In a C13 outlet, one contact grips each 4 x 2 mm blade and carries 10 A at 230 V; there are 96,000 to make a year, and a plug of three blades should need 10 to 50 N to withdraw. The contact stands on a plastic seat, the datum, with the blade's axis as centre: its pocket is 6 mm high in y and reaches from x -4.6 to 4.5 up to a ledge 5.55 above the seat, then from x -3.2 to 4.5 up to a wall at 18. Below the seat a slot of 6.5 x 1, 4.5 long and centred at x 1.15, y -2.4, must hold it; its first 2 mm are open at the side, so only the lower 2.5 can grip. Further down, 11.7 below the seat, a copper bar's strap is crimped into a 1.9 hole in the contact and soldered; on live contacts a wire is soldered there.

It must be a spring and a conductor at once, in large numbers. That calls for spring-temper phosphor bronze strip, 0.8 mm thick, from a progressive die and tinned for soldering.

A channel 5.4 mm long stands on the seat. Its edge lies 0.15 below the ledge, which stops it when a blade is pulled. Two leaves, 4 mm wide, rise from the channel and lean together by 10 degrees to a gap of about 1.57, then flare to guide the blade in. A 2 mm blade spreads each by 0.21. I estimate 8 N a leaf and so about 17 N for a plug, to be tested. The leaves leave the channel in round corners of 1.2, where the stress is highest, and bends have an inside radius of twice the thickness.

The tail is 6.3 wide, or 2 A/mm² at 10 A and 2.8 beside the hole. Barbs 0.25 high on each edge bite into the slot.

The part in FreeCAD (millimetres):

```python
"""Outlet contact. A channel that stands on the seat, with a barbed tail and two leaves; a 4 x 2 blade spreads each by 0.21, against 8.3 N."""

import FreeCAD as App
import Part
from FreeCAD import Vector
from math import cos, radians, sin

LEAD_IN = 0.6
SEAT_H = 2
CONTACT_T, CONTACT_R, CONTACT_H, LEAF_W = 0.8, 1.6, 5.6, 4
CHANNEL_L, ROOT_R, LEAF_ROOT, LEAF_L, LEAF_ANGLE, FLARE_L, FLARE_ANGLE = 5.4, 1.2, 7, 7.5, 10, 1.8, 28
TAIL_W, TAIL_L, TAIL_HOLE, TAIL_HOLE_END, BARB_H, BARB_L = 6.3, 15, 1.9, 3.3, 0.25, 1.5  # a 6.3 x 0.8 solder tab for 10 A
TAIL_EDGE = [(TAIL_W / 2 + out, along) for out, along in ((0, 0), (0, SEAT_H), (BARB_H, SEAT_H), (0, SEAT_H + BARB_L), (0, TAIL_L - LEAD_IN), (-LEAD_IN, TAIL_L))]
SHOULDER = TAIL_W - LEAF_W  # the tail widens away from the channel's web, at 45 degrees
TAIL_X, TAIL_Y = SHOULDER / 2, (CONTACT_T - CONTACT_H) / 2

web_x = -LEAF_W / 2 - CONTACT_R - CONTACT_T / 2
throat = (TAIL_Y + LEAF_L * sin(radians(LEAF_ANGLE)), LEAF_ROOT + LEAF_L * cos(radians(LEAF_ANGLE)))
tip = (throat[0] - FLARE_L * sin(radians(FLARE_ANGLE)), throat[1] + FLARE_L * cos(radians(FLARE_ANGLE)))


def leaf_side(out):
    """The sharp corners of one side of the leaf, at a distance from the middle of its sheet."""
    corners = [  # point, mean lean of the sheet there, half the bend
        ((TAIL_Y, 0), 0, 0),
        ((TAIL_Y, LEAF_ROOT), LEAF_ANGLE / 2, LEAF_ANGLE / 2),
        (throat, (LEAF_ANGLE - FLARE_ANGLE) / 2, (LEAF_ANGLE + FLARE_ANGLE) / 2),
        (tip, -FLARE_ANGLE, 0),
    ]
    return [
        (y + out * cos(radians(lean)) / cos(radians(half)), z - out * sin(radians(lean)) / cos(radians(half)))
        for (y, z), lean, half in corners
    ]


def edge_at(shape, point):
    """Selects the edge across the leaf at a corner of its section."""
    corner = Vector(0, *point)
    return min(shape.Edges, key=lambda e: e.CenterOfMass.distanceToPoint(corner))


def edges_along(shape, axis):
    """The straight edges of a box that run along an axis."""
    return [e for e in shape.Edges if abs(e.tangentAt(e.FirstParameter).dot(axis)) > 0.99]


inner, outer = leaf_side(CONTACT_T / 2), leaf_side(-CONTACT_T / 2)
points = [Vector(-LEAF_W / 2, y, z) for y, z in inner + outer[::-1]]
leaf = Part.Face(Part.makePolygon(points + points[:1])).extrude(Vector(LEAF_W, 0, 0))
leaf = leaf.makeFillet(CONTACT_R, [edge_at(leaf, inner[1]), edge_at(leaf, outer[2])])
leaf = leaf.makeFillet(CONTACT_R + CONTACT_T, [edge_at(leaf, outer[1]), edge_at(leaf, inner[2])])
leaf = leaf.makeChamfer(LEAD_IN, [e for e in leaf.Edges if abs(e.CenterOfMass.z - tip[1]) < 1e-4])

channel_h = CHANNEL_L + ROOT_R
channel_inside = Part.makeBox(
    -web_x - CONTACT_T / 2,
    CONTACT_H - 2 * CONTACT_T,
    channel_h,
    Vector(web_x + CONTACT_T / 2, CONTACT_T - CONTACT_H / 2, 0),
)
channel_inside = channel_inside.makeFillet(
    CONTACT_R, [e for e in edges_along(channel_inside, Vector(0, 0, 1)) if e.CenterOfMass.x < -LEAF_W / 2]
)
channel = Part.makeBox(
    -web_x + CONTACT_T / 2,
    CONTACT_H,
    channel_h,
    Vector(web_x - CONTACT_T / 2, -CONTACT_H / 2, 0),
)
channel = channel.makeFillet(
    CONTACT_R + CONTACT_T, [e for e in edges_along(channel, Vector(0, 0, 1)) if e.CenterOfMass.x < -LEAF_W / 2]
)
channel = channel.cut(channel_inside)

# a round corner where the leaves leave the channel
root = Part.makeBox(
    CONTACT_H,
    2 * CONTACT_H,
    CONTACT_H,
    Vector(-LEAF_W / 2 - CONTACT_H, -CONTACT_H, CHANNEL_L),
)
root = root.makeFillet(ROOT_R, edges_along(root, Vector(0, 1, 0)))

tail_face_y = TAIL_Y + CONTACT_T / 2
points = [
    Vector(x, tail_face_y, z)
    for x, z in [(TAIL_X - x, -z) for x, z in TAIL_EDGE]
    + [(TAIL_X + x, -z) for x, z in reversed(TAIL_EDGE)]
    + [(LEAF_W / 2, SHOULDER)]
]
tail = Part.Face(Part.makePolygon(points + points[:1])).extrude(Vector(0, -CONTACT_T, 0))
tail = tail.cut(
    Part.makeCylinder(
        TAIL_HOLE / 2, CONTACT_T, Vector(TAIL_X, tail_face_y, TAIL_HOLE_END - TAIL_L), Vector(0, -1, 0)
    )
)

other_leaf = leaf.mirror(Vector(0, 0, 0), Vector(0, 1, 0))
result = channel.fuse(leaf).fuse(other_leaf).removeSplitter().cut(root).fuse(tail).removeSplitter()
Part.show(result)
```
